This is the body of a robot's suspension rocker, one for the left and one for the right, 120 a year. From the drive axle's centre at its inner face, it houses two 25 x 52 x 15 bearings for an axle whose wheel puts 870 N 128 mm outward; a reducer (52 mm pilot, 6 long, M6 on 100 x 54) joins the inner face and a seal cover (52 mm pilot, M5 on 44 square) the outer one. It rocks on a 20 mm pin 100 mm behind and 15 below the axle, in bushes of 23 mm outside and 20 long, and a castor arm 70 mm wide sits 28 mm above the axle from 70 mm back, on M10 screws 90 and 170 back and 17 and 53 across; frame plates leave 90 mm of width, and the floor plate lies 49 mm below the axle, with 6 mm rubber stops on it that end the swing where the axle's end has sunk 3 degrees or risen 4.

Bearings, reducer and seal cover must share one axis, so a single 52 H7 bore runs right through and is finished in one pass. The block is 70 mm wide: that puts the bearings 43 mm apart between centres, with 6 mm at each end for the pilots.

It is milled from 6061-T6. Strength is no issue: 870 N at 100 mm gives 87 N m, about 3 MPa at the pivot bore. What counts is that the bores stay true, and a solid block serves that better than a weldment.

The top steps down from 43 to 28 mm above the axle, which makes a seat and a shoulder for the castor arm. The M10 holes end about 6 mm clear of the pivot's 23 H7 bore. The sole, 37 mm below the axle, lies 12 mm above the floor plate and 6 mm above the stops. At 3 degrees its front edge, 162 mm ahead of the pivot, sinks 8.5 mm, which leaves 3.5 mm over the plate. Both faces carry both screw patterns, so one part serves left and right.

The model, in CadQuery:

```python
"""Carrier block. The rocker's body. One through bore, 52 H7, takes both bearings, the reducer's pilot and the seal cover; the pivot's bushes sit in 23 H7.
Both faces are tapped alike, so it serves left and right."""

import cadquery as cq

PITCH = {3: 0.5, 4: 0.7, 5: 0.8, 6: 1, 8: 1.25, 10: 1.5}
CORE = {3: 2.5, 4: 3.3, 5: 4.2, 6: 5, 8: 6.8, 10: 8.5}
WHEEL_D = 200
AXLE_Z = WHEEL_D / 2
BLOCK_L = 70
BLOCK_Y = (-62, 190)
BLOCK_Z = (-37, 43)
BEARING_OD = 52
CAP_THREAD = 12
CAP_SCREWS = [(a, b) for a in (-22, 22) for b in (-22, 22)]
REDUCER_SCREWS, REDUCER_THREAD = [(a, b) for a in (-50, 50) for b in (-27, 27)], 12
PIVOT_Y, PIVOT_Z = 100, 85  # behind the axle, and above the ground
BUSH_OD = 23
ARM_Y = 70
ARM_BOLTS, ARM_THREAD = [(x, y) for x in (17, BLOCK_L - 17) for y in (90, 170)], 22
CASTOR_H = 128


def drill(body, plane, spots, d, depth):
    return body.copyWorkplane(cq.Workplane(plane)).pushPoints(spots).hole(d, depth)


def tap(body, plane, spots, m, depth):
    """A blind thread; the core hole goes three pitches further."""
    body = drill(body, plane, spots, m, depth)
    return drill(body, plane, spots, CORE[m], depth + 3 * PITCH[m])


O = [(0, 0)]
BLOCK_OUT = cq.Plane(origin=(BLOCK_L, 0, 0), xDir=(0, 1, 0), normal=(1, 0, 0))
BLOCK_IN = cq.Plane(origin=(0, 0, 0), xDir=(0, -1, 0), normal=(-1, 0, 0))
BLOCK_PIVOT = [(PIVOT_Y, PIVOT_Z - AXLE_Z)]
ARM_SEAT = CASTOR_H - AXLE_Z
BORE_LEAD_IN = 1

(front, back), (low, high) = BLOCK_Y, BLOCK_Z
block = (
    cq.Workplane("YZ")
    .polyline([(front, low), (back, low), (back, ARM_SEAT), (ARM_Y, ARM_SEAT), (ARM_Y, high), (front, high)])
    .close()
    .extrude(BLOCK_L)
)
block = drill(block, BLOCK_OUT, O, BEARING_OD, BLOCK_L)
block = drill(block, BLOCK_OUT, BLOCK_PIVOT, BUSH_OD, BLOCK_L)
block = block.edges("%CIRCLE").chamfer(BORE_LEAD_IN)
for face in (BLOCK_OUT, BLOCK_IN):
    block = tap(block, face, CAP_SCREWS, 5, CAP_THREAD)
    block = tap(block, face, REDUCER_SCREWS, 6, REDUCER_THREAD)
block = tap(block, cq.Plane.XY(origin=(0, 0, ARM_SEAT)), ARM_BOLTS, 10, ARM_THREAD)

result = block
```
